For transport, a drone's folded arm, a 50 mm tube, has to snap in beside the body and stay there until someone pulls it out with about 60 N. The tube swings in sideways toward a flat beam face that lies 54 mm from its axis, and ends up 2 degrees askew to that face; two M4 screws enter the face 33 mm to one side of the tube's axis and 18 mm apart along it. Toward the tube the face ends 32 mm from the screws, 1 mm short of the tube's axis. Two arms lie above their screws and two below, and one design must serve all four places, 800 a year, outdoors, from a mould without slides.

A snap grip needs a material that bends and comes back, so I mould an open ring with its foot in glass-filled nylon. The jaws are 3.5 mm thick and wrap 120 degrees to each side. That leaves a mouth of about 44 mm for the 50 mm tube, with bevelled jaw ends to lead it in. I estimate a strain of 0.8 % in the jaws and a hold of some 60 N, both to be tested.

The clip is 36 mm wide and symmetrical about its middle, with the screws 9 mm to each side, so turning it over serves the other pair of arms. The mould parts at this middle plane, and everything draws both ways at 0.6 degrees.

The foot is 3 mm thick and runs 1 mm past the face's edge, and a slanting web braces the jaw on its side. The screw holes lie across the mould's pull, so they are drilled afterwards, at 5.95 mm to grip 6 mm steel bushes that spare the plastic the screws' load.

The part in CadQuery (millimetres):

```python
"""Arm clip."""

from math import acos, cos, radians, sin, tan
import cadquery as cq

BEAM_X = 165
BEAM_W = 30
BEAM_OUT = BEAM_X + BEAM_W / 2
BAY_SCREW_Y = (98, 138, 156)
PIVOT_X = 220
PIVOT_Y = 262
ARM_RISE = 33
ARM_ANGLE = 38.5
FOLD = 126.5
TUBE_D = 50
CLIP_Y, CLIP_W, CLIP_WALL, CLIP_WRAP = 147, 36, 3.5, 120  # wrap: degrees round the tube, each jaw; in glass-filled nylon it holds some 60 N, and the jaws strain 0.8 %
CLIP_FOOT = 3
LIMITER_SEAT = 5.95
DRAFT = 0.6


def inset(corners, by):
    """The corners of an anticlockwise outline whose sides are moved inward."""
    points = [cq.Vector(x, y) for x, y in corners]
    moved = []
    for k, p in enumerate(points):
        back = (points[k - 1] - p).normalized()
        on = (points[(k + 1) % len(points)] - p).normalized()
        way = 1 if on.cross(back).z > 0 else -1
        q = p + (back + on).normalized() * (way * by / sin(acos(back.dot(on)) / 2))
        moved.append((q.x, q.y))
    return moved


def oblong(x0, x1, y0, y1):
    return [(x0, y0), (x1, y0), (x1, y1), (x0, y1)]


def drafted(corners, height, angle=DRAFT):
    """The outline at z = 0, narrowing toward the height."""
    top = inset(corners, height * tan(radians(angle)))
    wires = [
        cq.Wire.makePolygon([cq.Vector(x, y, z) for x, y in level], close=True)
        for z, level in ((0, corners), (height, top))
    ]
    return cq.Workplane(obj=cq.Solid.makeLoft(wires, True))


CLIP_REACH = PIVOT_X - BEAM_OUT + (PIVOT_Y + CLIP_Y) * tan(radians(ARM_ANGLE + 90 - FOLD)) - 0.2  # the folded tube lies askew, and stops on the edge of its seat


def clip_body():
    """About the folded tube, which lies along z; the foot is at -x, and its screws toward -y."""
    half = CLIP_W / 2
    inner, foot, lean = TUBE_D / 2 + 0.3, -CLIP_REACH, half * tan(radians(DRAFT))
    outer = inner + CLIP_WALL

    body = cq.Workplane(obj=cq.Solid.makeCone(outer, outer - lean, half))
    for web in (
        oblong(foot, foot + CLIP_FOOT, -ARM_RISE - 9, 0),
        oblong(foot + 1, -inner + 5, -CLIP_FOOT, 0),
        [(foot + 1, -27), (-25, -9.5), (-26, -6.5), (foot + 1, -23.5)],
    ):
        body = body.union(drafted(web, half))

    body = body.cut(cq.Workplane(obj=cq.Solid.makeCone(inner, inner + lean, half)))
    x, y = -inner * cos(radians(CLIP_WRAP)), inner * sin(radians(CLIP_WRAP))
    mouth = [
        (0, -y + 6), (x, -y), (x + 9, -y - 5), (40, -y - 5),
        (40, y + 5), (x + 9, y + 5), (x, y), (0, y - 6),
    ]
    body = body.cut(drafted(mouth, half, -DRAFT))
    return body.mirror("XY", union=True)


screws = (
    cq.Workplane("YZ", origin=(-CLIP_REACH - 1, 0, 0))
    .pushPoints([(-ARM_RISE, y - CLIP_Y) for y in BAY_SCREW_Y[1:]])
    .circle(LIMITER_SEAT / 2)
    .extrude(CLIP_FOOT + 2)
)

result = clip_body().cut(screws)
```
